This rod links a crank on a breaker's main shaft to the opening spring's strut. Distances run from the crank pin's axis along the rod.

- Crank: a fork with a slot 13.5 wide that reaches 22 behind a 9.95 pin. The rod swings about 80° in it.
- Spring seat: a loose ring with a 10.1 bore. It must bear on the rod at 25, with up to 1.2 kN.
- Guide: it rocks on a post of 10, which is 143 away with the breaker closed and 179.7 with it open. Its bore is 10 across, and widens to 12.5 from 60.5 above the post downward.
- Keeper: an M6 cap screw with a 12 x 1.6 washer goes on the rod's end. It must catch on the guide's step once the strut is taken off, but not in service.

Dry indoor air, 10,000 operations, 500 pieces a year.

The rod's length follows from the keeper. With the breaker open, the guide's step is 179.7 - 60.5 = 119.2 from the crank pin. At 120 long the rod leaves the washer just short of the step, so it never knocks in service and catches almost at once when the strut comes off. With the breaker closed the screw's head still clears the post by about 10.

The rod is turned from C45 and zinc-plated. Its eye is a ball of 24 with two flats 12.7 apart, which turns freely in the 13.5 slot. On the 10 mm hole, 1,200 N gives 1,200 / (10 x 12.7) = 9 MPa.

A neck of 12.5 ends at 25 and forms the shoulder for the spring seat. It still passes between the fork's cheeks. From there the rod is 9.9 across and slides in the guide's 10 mm bore. The M6 thread in its end is 12 deep.

CAD program (FreeCAD, mm):

```python
"""Strut rod. A screw and washer on its end keep it in its guide, and the spring compressed, while the strut is off the breaker."""

import FreeCAD as App
import Part
from FreeCAD import Vector

T13 = 12.7
THREAD_PITCH = {3: 0.5, 4: 0.7, 5: 0.8, 6: 1, 8: 1.25, 10: 1.5, 12: 1.75, 16: 2}
RUN = 0.05
PIN_D = 10
EYE_R = 12
STRUT_SEAT = 28
STRUT_ROD = 120
TOGGLE_SEAT_T = 3


def half_section(corners):
    """The outline (r, z) of a round piece, ready to revolve about z."""
    points = [Vector(r, 0, z) for r, z in corners]
    return Part.Face(Part.makePolygon(points + points[:1]))


def stepped(steps, edge=0.5):
    """Half section of a turned piece from (diameter, length) steps, with chamfers on both ends."""
    corners, z = [], 0
    for diameter, length in steps:
        corners += [(diameter / 2, z), (diameter / 2, z + length)]
        z += length
    first, last = corners[0][0], corners[-1][0]
    corners = [(first - edge, 0), (first, edge), *corners[1:-1], (last, z - edge), (last - edge, z)]
    return half_section([(0, 0), *corners, (0, z)])


def blind(shape, diameter, depth, place):
    """A hole from the place down the z axis."""
    return shape.cut(Part.makeCylinder(diameter / 2, depth, place - Vector(0, 0, depth)))


def tapped(shape, size, depth, place):
    shape = blind(shape, size, depth, place)
    return blind(shape, round(size - THREAD_PITCH[size], 1), depth + 3 * THREAD_PITCH[size], place)


def eye(shape, bore=PIN_D):
    """A ball with two flats, bored for a pin along y."""
    flats = Part.makeBox(2 * EYE_R, T13, 2 * EYE_R, Vector(-EYE_R, -T13 / 2, -EYE_R))
    ball = Part.makeSphere(EYE_R).common(flats)
    pin = Part.makeCylinder(bore / 2, 2 * EYE_R, Vector(0, -EYE_R, 0), Vector(0, 1, 0))
    return shape.fuse(ball).removeSplitter().cut(pin)


def spring_rod(seat, length, bore=PIN_D):
    shoulder = seat - TOGGLE_SEAT_T
    section = stepped([(12.5, shoulder), (PIN_D - 2 * RUN, length - shoulder)])
    return eye(section.revolve(Vector(0, 0, 0), Vector(0, 0, 1), 360), bore)


seat = STRUT_SEAT
length = STRUT_ROD
bore = PIN_D

rod = spring_rod(seat, length, bore)
rod = tapped(rod, 6, 12, Vector(0, 0, length))

result = rod.removeSplitter()
Part.show(result)
```
